- Inner bearing, second shaft seal and nut of a shaft passage through the wall of a dry underwater hull.
- Datum: inner face of the acrylic wall, positive into the hull.
- The wall's 12.1 mm hole is countersunk at 90° to 16.1 mm; a 12 x 1.5 O-ring lies in the countersink. The acrylic must not carry the tightening force.
- Through the hole comes a bronze shank, threaded M12 x 1. It ends at +9.1 in a plain pilot, 10.6 mm across and 3 mm long.
- Shaft: 7.95 mm in diameter, turning back and forth; up to 206 N sideways at this end.
- A coupling hub on the shaft begins at +15.3 and must find a stop here with a little play.
- Leaks past the outer seal arrive at 0.1 MPa.
- Yearly number: 3.

This piece is a nut that also bears and seals, turned from phosphor bronze for the sake of the shaft.

The shank's pilot bottoms on a floor 9 mm deep, which leaves the face 0.1 mm off the acrylic. Tightening therefore loads bronze, and only the O-ring presses on the acrylic. The 18 mm hexagon, 5 mm thick, takes the spanner and covers the 16.1 mm countersink, so it holds the O-ring in.

Beyond the hexagon the body is 15 mm across. Its 8 mm bore has a groove 10.4 mm in diameter and 2 mm wide for an 8 x 1.5 O-ring, squeezed by 18%, with 2.3 mm of wall outside it. The land at the body's end is 1.5 mm long; alone it would see 206 / (8 × 1.5) = 17 MPa, which bronze carries at this slow motion.

The body is 15 mm long and ends 0.2 mm from the hub. Both mouths of the bore are chamfered to lead the shaft in.

The part in CadQuery (millimetres):

```python
"""Inner feedthrough. z = 0 is its face toward the acrylic, at +0.1 from the wall's inner face; z runs into the hull."""

import math

import cadquery as cq

LEAD_IN = 0.5
JOURNAL_D = 8
GLAND_THREAD = 12
GLAND_HOLE = 12.1
INNER_L, INNER_D, INNER_AF, INNER_HEX, INNER_RELIEF, INNER_THREAD_L, INNER_CORE_L = 15, 15, 18, 5, 1, 7.4, 9
GLAND_GROOVE_D = 10.4
GLAND_GROOVE_W = 2
INNER_GROOVE_Z = 12

gland = (
    cq.Workplane("XY")
    .circle(INNER_D / 2)
    .extrude(INNER_L)
    .union(cq.Workplane("XY").polygon(6, INNER_AF / math.cos(math.pi / 6)).extrude(INNER_HEX))
    .cut(cq.Workplane("XY").circle(JOURNAL_D / 2).extrude(INNER_L))
)
for d, depth in ((GLAND_HOLE, INNER_RELIEF), (GLAND_THREAD, INNER_THREAD_L), (GLAND_THREAD - 1, INNER_CORE_L)):
    gland = gland.cut(cq.Workplane("XY").circle(d / 2).extrude(depth))
gland = gland.edges("%CIRCLE").edges(cq.selectors.RadiusNthSelector(0)).chamfer(LEAD_IN)
gland = gland.cut(
    cq.Workplane("XY", origin=(0, 0, INNER_GROOVE_Z)).circle(GLAND_GROOVE_D / 2).extrude(GLAND_GROOVE_W / 2, both=True)
)

result = gland
```
